The belly cover for the controller half of a balancing board. In mm: x from the waist, y to the rear, z up from the axle, which is 82.5 above the ground.

- Upper shell: seam z = 0, half width 34.5 at the waist, 92 from x = 132; tapping screws (21, ±28.5), (230, ±84). Its cross wall begins at x = 229 and stops at the seam.
- Frame: M4 at (58, ±47.5), (111, ±81.5), (168, 84), z = 0.
- The other half twists 25° each way at x = 0.
- Contents reach z = -47.
- Front lamp: leaf-shaped, x 127 to 195, z -10 to -28; screws (124.5, -79.5), (198, -79.5), seats z = -21.
- Rear: power button and charge socket, 12 mm threads, x = 151 and 131, z = -19.
- Axle 16 leaves at the wheel end. The tyre, 82.5 in radius, begins at x = 240.5, under the upper shell's fender.
- Ground clearance at least 25; spray and scrapes.
- 100,000 a year, painted.

Contents and ground leave a narrow band for the belly. With its outside at z = -52.5 and its inside at -50, it clears the contents by 3 mm and the ground by 30 mm. A panel sunk 0.5 mm into the outside leaves 2 mm of wall over most of it. The section is nearly round at the waist, so the halves stay flush as they twist, and the edge stops 0.8 mm short of the waist plane.

All nine screws sit in 9 mm wells that bring their heads up to a 2.5 mm lug at the seam. Short screws then do, and their heads are out of reach of scrapes.

At the wheel end a thin wall rises 6 mm above the seam behind the upper shell's cross wall, with a 0.4 mm gap, so spray drips outside. A notch clears the axle by 0.6 mm.

Button and socket need a flat seat on a curved wall, so the wall is thickened there and recessed, leaving 2 mm for the nuts to clamp. ABS is moulded with slides for the lamp opening and these side holes, then painted.

CAD program (CadQuery, mm):

```python
"""Left bottom shell."""

import math
import cadquery as cq

BOTTOM_ROWS = [
    (0, 34.5, 34.5, 32.5, 0.56), (12, 35, 35, 32.5, 0.56), (24, 37.5, 36.5, 34, 0.56), (36, 42.5, 39, 37, 0.57),
    (48, 50, 42.5, 41, 0.58), (60, 58.5, 46, 45, 0.59), (72, 67, 49, 49, 0.60), (84, 75.5, 51, 52, 0.61),
    (96, 83, 52, 55, 0.62), (108, 88.5, 52.5, 57, 0.62), (120, 91.5, 52.5, 58, 0.62), (132, 92, 52.5, 58, 0.62), (256, 92, 52.5, 58, 0.62),
]
SKIN_FROM, SKIN_TO, SKIN_STEP = -4, 256, 10
WALL, SIDE_DRAFT, DRAFT, SHUT_OFF = 2.5, 2, 1, 3
SHELL_IN = 0.8
SPLASH_X, SPLASH_T, END_RIB_T, LAP_GAP, LAP_Z, LAP_HALF, AXLE_NOTCH = 229, 1.6, 1.4, 0.4, 6, 79.5, 8.6
POSTS = [(x, way * y) for x, y in ((21, 28.5), (230, 84)) for way in (1, -1)]  # bottom shell to top shell
RIM_SCREWS = [(x, way * y) for x, y in ((58, 47.5), (111, 81.5)) for way in (1, -1)]  # bottom shell to frame
REAR_SCREW = (168, 84)
WELLS = [*POSTS, *RIM_SCREWS, REAR_SCREW]
WELL_D = 9
WELL_WALL = 1.8
LUG_T = 2.5
M4_CLEAR = 4.5
BOTTOM_END, END_LEAN, WING_TIP, WING_T, WING_DEEP = 237.5, 3, 250, 2, 15  # a wing on each side runs on under the fender
PANEL_STEP, PANEL_R = 0.5, 14
PANEL = [(13, -60), (13, -13), (120, -6), (198, -6), (209, -60)]
LAMP, LAMP_R = [(127, -10), (184, -10), (195, -28), (138, -28)], 15
LAMP_BACK = 77
LAMP_TAB_Z = -21
LAMP_PILOT = 9
LAMP_SCREWS = [(124.5, -79.5), (198, -79.5)]
SLIDE_REACH = 104  # where the side core of the lamp begins
INLET_X, BUTTON_X, PORT_Z, PORT_SEAT_Y, PORT_WALL, PORT_RECESS, PORT_HOLE = 131, 151, -19, 83, 2, 17, 12.2
TRAY_OUT = 225


def slope(degrees):
    return math.tan(math.radians(degrees))


def polar(radius, degrees, centre=(0, 0)):
    return centre[0] + radius * math.cos(math.radians(degrees)), centre[1] + radius * math.sin(math.radians(degrees))


def posts(spots, d, z0, z1, draft=0):
    """Round posts or pins, d across at z0, that grow by the draft toward z1."""
    height, way = abs(z1 - z0), cq.Vector(0, 0, math.copysign(1, z1 - z0))
    places = [cq.Vector(x, y, z0) for x, y in spots]
    if draft:
        solids = [cq.Solid.makeCone(d / 2, d / 2 + height * slope(draft), height, place, way) for place in places]
    else:
        solids = [cq.Solid.makeCylinder(d / 2, height, place, way) for place in places]
    return cq.Compound.makeCompound(solids)


def block(x0, x1, y0, y1, z0, z1, draft):
    """A rib that has these sides at z0 and narrows toward z1."""
    return (
        cq.Workplane("XY", origin=((x0 + x1) / 2, (y0 + y1) / 2, z0))
        .rect(x1 - x0, y1 - y0)
        .extrude(z1 - z0, taper=draft)
    )


def row_at(rows, x):
    """The sizes at x, on curves that pass through the rows and never overshoot them."""

    def rate(j, i):
        return (rows[j + 1][i] - rows[j][i]) / (rows[j + 1][0] - rows[j][0]) if 0 <= j < len(rows) - 1 else 0

    def tangent(j, i):
        before, after = rate(j - 1, i), rate(j, i)
        return 2 * before * after / (before + after) if before * after > 0 else 0

    k = min(max(sum(row[0] <= x for row in rows) - 1, 0), len(rows) - 2)
    step = rows[k + 1][0] - rows[k][0]
    t = min(max((x - rows[k][0]) / step, 0), 1)
    return [
        (1 + 2 * t) * (1 - t) ** 2 * rows[k][i] + t * (1 - t) ** 2 * step * tangent(k, i)
        + t * t * (3 - 2 * t) * rows[k + 1][i] + t * t * (t - 1) * step * tangent(k + 1, i)
        for i in range(1, 5)
    ]


def hull(inset):
    """The smooth body of the half below the seam, lying inset under the skin."""
    sections = []
    for x in range(SKIN_FROM, SKIN_TO + 1, SKIN_STEP):
        half, high, corner, full = row_at(BOTTOM_ROWS, x)
        before, after = row_at(BOTTOM_ROWS, x - 4), row_at(BOTTOM_ROWS, x + 4)
        across, up = (math.hypot(1, (after[i] - before[i]) / 8) for i in (0, 1))
        half, high, corner = half - inset * across, high - inset * up, corner - inset * across
        lean = slope(SIDE_DRAFT) * across * full * high
        poles = [(half, 0), (half - lean, full * high), (half - (1 - full) * corner, high), (half - corner, high)]
        rear, front = ([cq.Vector(x, way * y, -z) for y, z in poles] for way in (1, -1))
        sections.append(
            cq.Wire.assembleEdges(
                [
                    cq.Edge.makeBezier(rear),
                    cq.Edge.makeLine(rear[-1], front[-1]),
                    cq.Edge.makeBezier(front[::-1]),
                    cq.Edge.makeLine(front[0], rear[0]),
                ]
            )
        )
    return cq.Workplane(obj=cq.Solid.makeLoft(sections))


def lamp_outline(y, grow=0):
    """The lamp's leaf shape as seen from the front, lying at y."""
    leaf = cq.Wire.makePolygon([cq.Vector(x, y, z) for x, z in LAMP], close=True)
    corners = sorted(leaf.Vertices(), key=lambda v: v.X)
    leaf = leaf.fillet2D(LAMP_R, corners[1:3])
    corners = sorted(leaf.Vertices(), key=lambda v: v.X)
    leaf = leaf.fillet2D(2.5, [corners[0], corners[-1]])
    return leaf.offset2D(grow)[0] if grow else leaf


def axle_notch():
    """Lets the axle into a wall from above."""
    reach = LAP_Z + 1
    corner = polar(AXLE_NOTCH, -SHUT_OFF)
    mouth = (corner[0] + (reach + abs(corner[1])) * slope(SHUT_OFF), reach)
    return (
        cq.Workplane("YZ", origin=(TRAY_OUT, 0, 0))
        .moveTo(-corner[0], corner[1])
        .threePointArc((0, -AXLE_NOTCH), corner)
        .lineTo(*mouth)
        .lineTo(-mouth[0], mouth[1])
        .close()
        .extrude(SPLASH_X + 2 * SPLASH_T - TRAY_OUT)
    )


def bottom_trim():
    """Ends the bottom shell at the waist, and at the wheel in a leaning edge that sweeps out into the wings."""
    deep = 70
    foot, knee = (BOTTOM_END - (deep - WING_DEEP) * slope(END_LEAN), -deep), (BOTTOM_END, -WING_DEEP)
    return (
        cq.Workplane("XZ", origin=(0, 120, 0))
        .moveTo(WING_TIP + 0.1, 0)
        .lineTo(SHELL_IN, 0)
        .lineTo(SHELL_IN + deep * slope(1.2), -deep)
        .lineTo(*foot)
        .lineTo(*knee)
        .tangentArcPoint((WING_TIP, -WING_T), relative=False)
        .close()
        .extrude(240)
    )


def end_rib():
    """The bottom shell's end wall, with the lip that rises behind the splash wall."""
    deep, face = 60, SPLASH_X - LAP_GAP
    spread = (deep + LAP_Z) * slope(0.5)
    return (
        hull(WALL / 2)
        .union(block(TRAY_OUT, BOTTOM_END, -LAP_HALF, LAP_HALF, 0, LAP_Z, SHUT_OFF))
        .intersect(block(face - END_RIB_T - spread, face + spread, -100, 100, -deep, LAP_Z, 0.5))
        .cut(axle_notch())
        .cut(posts(POSTS, WELL_D + WELL_WALL, 0, -deep, DRAFT))
    )


def lamp_opening():
    return (
        cq.Workplane("ZX", origin=(0, -SLIDE_REACH, 0))
        .add(lamp_outline(-SLIDE_REACH, 0.4))
        .toPending()
        .extrude(SLIDE_REACH - LAMP_BACK - 3, taper=0.6)
    )


def port_seat():
    """A flat inner face for the two nuts, which runs down into the wall."""
    reach = PORT_RECESS / 2 + PORT_WALL
    middle = (INLET_X + BUTTON_X) / 2
    meet = (middle, PORT_Z + math.sqrt(reach**2 - (middle - INLET_X) ** 2))
    return (
        cq.Workplane("XZ", origin=(0, 95, 0))
        .moveTo(INLET_X - reach - 1, -45)
        .lineTo(*polar(reach, 178, (INLET_X, PORT_Z)))
        .threePointArc((INLET_X, PORT_Z + reach), meet)
        .threePointArc((BUTTON_X, PORT_Z + reach), polar(reach, 2, (BUTTON_X, PORT_Z)))
        .lineTo(BUTTON_X + reach + 1, -45)
        .close()
        .extrude(95 - (PORT_SEAT_Y - PORT_WALL))
    )


def port_hole(x):
    seat = PORT_SEAT_Y
    return (
        cq.Workplane("XY", origin=(x, 0, PORT_Z))
        .polyline([
            (0, seat - PORT_WALL - 1), (PORT_HOLE / 2, seat - PORT_WALL - 1), (PORT_HOLE / 2, seat),
            (PORT_RECESS / 2, seat), (PORT_RECESS / 2 + 0.2, 95), (0, 95),
        ])
        .close()
        .revolve(360, (0, 0, 0), (0, 1, 0))
    )


room = (
    hull(WALL)
    .cut(posts(WELLS, WELL_D + 2 * WELL_WALL, 0, -60, DRAFT))
    .cut(posts(LAMP_SCREWS, 6, LAMP_TAB_Z, -45, DRAFT))
    .cut(port_seat())
)

panel = (
    cq.Workplane("XZ", origin=(0, 100, 0))
    .polyline(PANEL)
    .close()
    .extrude(200)
    .edges("|Y")
    .edges(cq.selectors.NearestToPointSelector((198, 0, -6)))
    .fillet(PANEL_R)
    .cut(hull(PANEL_STEP))
)

shell = (
    hull(0)
    .intersect(bottom_trim())
    .cut(panel)
    .cut(room)
    .cut(posts(WELLS, WELL_D, -LUG_T, -60, DRAFT))
    .cut(posts(WELLS, M4_CLEAR, 1, -LUG_T - 1))
    .union(end_rib())
    .cut(lamp_opening())
    .cut(posts(LAMP_SCREWS, 2.3, LAMP_TAB_Z, LAMP_TAB_Z - LAMP_PILOT))
    .cut(port_hole(INLET_X))
    .cut(port_hole(BUTTON_X))
)

result = shell
```
